The right ear of a toy puppy is a hollow outer shell closed on the head's side by this part, which also carries the ear's pivot. 100,000 are needed a year.

Datum: pivot axis at the skull's inner face; distances in mm, "out" is away from the head.

- Pivot seat in the skull: a cone of 30° half angle, 8 across at the datum, widening outward.
- End stop: an arc-shaped slot in the skull, 9.8 below the pivot, 2.5 wide at the datum and with the same flare. The ear swings 15° each way.
- A peg inside the skull holds the ear. Its hexagon, 5 across flats, reaches 1.5 out from the datum and passes on 60 mN m of friction. An ST2.2 screw with a 4.2 head enters the peg from the ear's side.
- The outer shell, about 72 × 42, meets this part on a cylinder of 75 radius with its crest 10.5 out and 14 below the pivot. It has two 2.1 holes: 12 behind and 8 below the pivot, and 8 behind and 32 below.
- A child may pull the ear with 70 N.

This piece is skin and bearing at once, so I mould it in ABS, to be glued to the shell. Its outline follows the shell's, and its joint face has the same 75 mm bend. Two 2 mm pins place the shell while the glue sets.

The pivot is a cone of 30° that fills the skull's seat, so it centres itself and takes up wear. A smaller cone runs in the slot as the stop, and a 3 mm rib ties it to the pivot, so a blow at the end of the swing doesn't load it alone.

The end of the pivot has a hexagonal socket, 5.1 across flats and 1.5 deep. It takes the peg's friction, which would otherwise work the screw loose. The screw's head sits on 1.6 mm of floor at the foot of a flared recess. The stop is cored from behind as well. The leaf itself is solid, up to 3.4 mm thick, so sink marks must be watched; they would face the head.

The part in build123d (millimetres):

```python
"""Ear liner right.

The origin is on the pivot axis, 10.5 out from the datum, level with the joint face's crest; z points out, y up and x to the front.
The left liner is drawn first, with x to the rear, and then mirrored.
"""

import functools
import math
from bisect import bisect
from itertools import accumulate
from build123d import *

THIN = 1.5
DRAFT, SKIN_DRAFT = 0.6, 1.5  # degrees
FIT = 0.1
FAR = 65  # beyond every skin
CLEARANCE_HOLE = 2.4
RECESS = 4.5
SEAT = 1.6
SNOUT_WIDTH = 17
EAR = [(2, 21), (-9, 15, 13, 16, 6, 2.4), (-15, -1, 19.5, 2, 8, 2.6), (-12, -20, 24.5, -15, 8.5, 2.8), (-8, -35, 27, -32, 8.5, 2.8),
       (-2, -47, 23, -45, 7, 2.6), (10, -51.5)]
EAR_BOW, EAR_CREST, EAR_LIFT = 75, -14, 6.5  # bent to this radius about this height, so far off the head
LINER, EAR_PINS = 0.4, [(12, -8), (8, -32)]  # the liner's share of the ear's height
EAR_SEAT, EAR_HUB, EAR_CONE = -4, 8, 30  # the cone seat's inner end, its size there and its half angle
EAR_PEG, EAR_PEG_CORNER = 5, 0.5  # the peg's hexagon: across the flats, and the radius of its corners
EAR_STOP = 9.8
EAR_STOP_D = 2.4
PIN_D = 2


def spline(knots, rows):
    """The natural cubic spline through rows of numbers."""
    steps = [b - a for a, b in zip(knots, knots[1:])]
    bends = [[0.0] * len(rows[0]) for _ in rows]
    for _ in range(40):
        for k in range(1, len(rows) - 1):
            g, h = steps[k - 1], steps[k]
            bends[k] = [(6 * ((c - b) / h - (b - a) / g) - g * p - h * q) / (2 * (g + h))
                        for a, b, c, p, q in zip(*rows[k - 1:k + 2], bends[k - 1], bends[k + 1])]

    def at(s):
        k = min(max(bisect(knots, s) - 1, 0), len(steps) - 1)
        h, t = steps[k], (s - knots[k]) / steps[k]
        return [a + (b - a) * t - h * h * t * (1 - t) * (p * (2 - t) + q * (1 + t)) / 6
                for a, b, p, q in zip(rows[k], rows[k + 1], bends[k], bends[k + 1])]
    return at


def surface(rows, bow=0):
    """The point (s along the rows, t from 0 to pi across) of a sculpted body, and the length of s."""
    full = [(*r, *r, 0, 2, 2, 0) if len(r) == 2 else (*r[:5], *(r[5] if isinstance(r[5], tuple) else (r[5], r[5])),
                                                      r[6] if len(r) > 6 else 0) for r in rows]
    for tip in (0, -1):  # the outline runs through a tip from one side to the other
        if len(rows[tip]) == 2:
            beyond = [(r[2], r[3], r[0], r[1], -r[4], r[6], r[5], -r[7]) for r in (full[3:0:-1] if tip == 0 else full[-2:-5:-1])]
            full = beyond + full if tip == 0 else full + beyond
    knots = [0, *accumulate(math.hypot((math.dist(a[:2], b[:2]) + math.dist(a[2:4], b[2:4])) / 2, (a[4] - b[4]) / 2)
                            for a, b in zip(full, full[1:]))]
    first = 3 * (len(rows[0]) == 2)
    row = functools.cache(spline([k - knots[first] for k in knots], full))

    def point(s, t):
        ax, ay, bx, by, high, na, nb, snout = row(s)
        half, c, r = math.hypot(bx - ax, by - ay) / 2, -math.cos(t), math.sin(t)
        n = max((na + nb) / 2 + (nb - na) / 2 * c, 2)
        size = (abs(c) ** n + abs(r) ** n) ** (-1 / n)
        c, r = c * size * (1 - math.tan(math.radians(SKIN_DRAFT)) * r * size * high / half), r * size
        x, y = (ax + bx + c * (bx - ax)) / 2, (ay + by + c * (by - ay)) / 2
        z = r * (high + snout * math.exp(-(c * half / SNOUT_WIDTH) ** 2))
        return Vector(x, y, z + bow * (math.sqrt(EAR_BOW ** 2 - (y - EAR_CREST) ** 2) - EAR_BOW if bow else 0))
    return point, knots[first + len(rows) - 1] - knots[first]


def inward(point, s, t):
    """The unit normal of a sculpted body; it points in or out, depending on the way the rows run."""
    return (point(s + 0.01, t) - point(s - 0.01, t)).cross(point(s, t + 0.002) - point(s, t - 0.002)).normalized()


def body(rows, inset=0.0, bow=0, sections=22, across=14):
    """The sculpted body above z = 0, inset under its skin, with a skirt below the parting that the piece trims off."""
    point, length = surface(rows, bow)
    sense = -math.copysign(1, inward(point, length / 2, math.pi / 2).Z)
    start, end = (1.2 + inset / 3 if len(rows[k]) == 2 else 1.6 * inset for k in (0, -1))
    wires = []
    for k in range(sections + 1):
        s = start + (length - start - end) * k / sections
        turns = [math.pi * j / across for j in range(across + 1)]
        ring = [point(s, t) + inward(point, s, t) * sense * inset for t in turns]
        wide = ring[-1] - ring[0]
        drop = Vector(0, 0, -1.5 - inset / 4) - wide.normalized() * 0.04
        ring = [ring[0] + drop, *ring, ring[-1] + Vector(-drop.X, -drop.Y, drop.Z)]
        if k in (0, sections):  # flat ends, with draft
            out = Vector(wide.Y, -wide.X).normalized()
            out *= math.copysign(1, out.dot(point(s + 1, 0) + point(s + 1, math.pi) - point(s, 0) - point(s, math.pi)) * (1 if k else -1))
            out = (out + Vector(0, 0, 0.03)).normalized()
            if len(rows[-1 if k else 0]) == 2:
                middle = (ring[1] + ring[-2]) / 2
            else:
                middle = max(ring, key=out.dot) if inset > 0 else (point(s, 0) + point(s, math.pi)) / 2
            ring = [p - out * out.dot(p - middle) for p in ring]
        arch = Edge.make_spline(ring, parameters=[-0.6, *range(across + 1), across + 0.6])
        wires.append(Wire([arch, Edge.make_line(ring[-1], ring[0])]))
    return Solid.make_loft(wires)


def scaled(rows, height, fuller=0.0):
    """The same outline with another height and fullness."""
    return [r if len(r) == 2 else (*r[:4], r[4] * height, r[5] + fuller) for r in rows]


def flat(at, z=0):
    x, y, *_ = at
    return Vector(x, y, z)


def post(at, d, root, tip, draft=DRAFT):
    """A boss or core pin from z = root to z = tip, where it is d across."""
    plane, high = Plane(flat(at, root), x_dir=(0.8, 0.6, 0), z_dir=(0, 0, tip - root)), abs(tip - root)
    return Solid.make_cone(d / 2 + high * math.tan(math.radians(draft)), d / 2, high,
                           plane) if draft else Solid.make_cylinder(d / 2, high, plane)


def rod(at, d, z0, z1):
    return post(at, d, z0, z1, 0)


def rib(a, b, thick, root, tip, draft=DRAFT):
    """A straight wall from a to b that rises from z = root to z = tip, where it has its sizes."""
    a, b, high = flat(a, root), flat(b, root), abs(tip - root)
    along, up = (b - a).normalized(), Vector(0, 0, tip - root).normalized()
    grow, long = high * math.tan(math.radians(draft)), (b - a).length
    plane = Plane(a - along * grow - along.cross(up) * (thick / 2 + grow), x_dir=along, z_dir=along.cross(up))
    return Solid.make_wedge(long + 2 * grow, high, thick + 2 * grow, grow, grow, long + grow, thick + grow, plane)


def turned(points, corner=0.0):
    """A solid of revolution about z from (radius, z) corners."""
    with BuildPart() as part:
        with BuildSketch(Plane.XZ) as profile:
            Polygon(*points, align=None)
            if corner:
                fillet([v for v in profile.vertices() if v.X > 0], corner)
        revolve(axis=Axis.Z)
    return part.part


def ear_parting():
    """All that lies on the head's side of the ear's bent parting."""
    return Solid.make_cylinder(EAR_BOW, 2 * FAR, Plane((-FAR, EAR_CREST, -EAR_BOW), x_dir=(0, 0, -1), z_dir=(1, 0, 0)))


def ear_level(y):
    return math.sqrt(EAR_BOW ** 2 - (y - EAR_CREST) ** 2) - EAR_BOW


def peg_hexagon(more=0.0):
    """Keys the peg to the ear, so that the peg's friction does not work on the screw."""
    with BuildSketch() as outline:
        RegularPolygon((EAR_PEG + more) / 2, 6, major_radius=False)
        fillet(outline.vertices(), EAR_PEG_CORNER)
    return outline.face()


@functools.cache
def make_ear_liner_left():
    """The inside of the ear, with the cone that it turns on and a smaller one that ends its swing."""
    foot, cone = EAR_SEAT - EAR_LIFT, 4
    with BuildPart() as liner:
        add(body(scaled(EAR, LINER), 0, -1).mirror(Plane.XY))
        add(ear_parting(), mode=Mode.INTERSECT)
        for at, d in (((0, 0), EAR_HUB), ((0, -EAR_STOP), EAR_STOP_D)):
            wide = d / 2 + cone * math.tan(math.radians(EAR_CONE))
            add(Pos(at) * turned([(0, foot), (d / 2, foot), (wide, foot + cone), (wide + 0.1, -2), (0, -2)]))
        add(rib((0, -EAR_HUB / 2), (0, -EAR_STOP), 3, -2, foot + cone + 0.3, SKIN_DRAFT))
        add([rod(at, PIN_D, ear_level(at[1]) - 1, ear_level(at[1]) + 3) for at in EAR_PINS])
        extrude(Pos(0, 0, foot + THIN) * peg_hexagon(FIT), amount=-THIN, taper=-DRAFT, mode=Mode.SUBTRACT)
        add([rod((0, 0), CLEARANCE_HOLE, foot, 0), post((0, 0), RECESS + 2, 0, foot + THIN + SEAT, 10),
             post((0, -EAR_STOP), EAR_STOP_D, 0, foot + 3, 5)], mode=Mode.SUBTRACT)
    return liner.part


part = make_ear_liner_left()
plane = Plane.YZ

with BuildPart() as other:
    add(part)
    mirror(about=plane, mode=Mode.REPLACE)

result = other.part
```
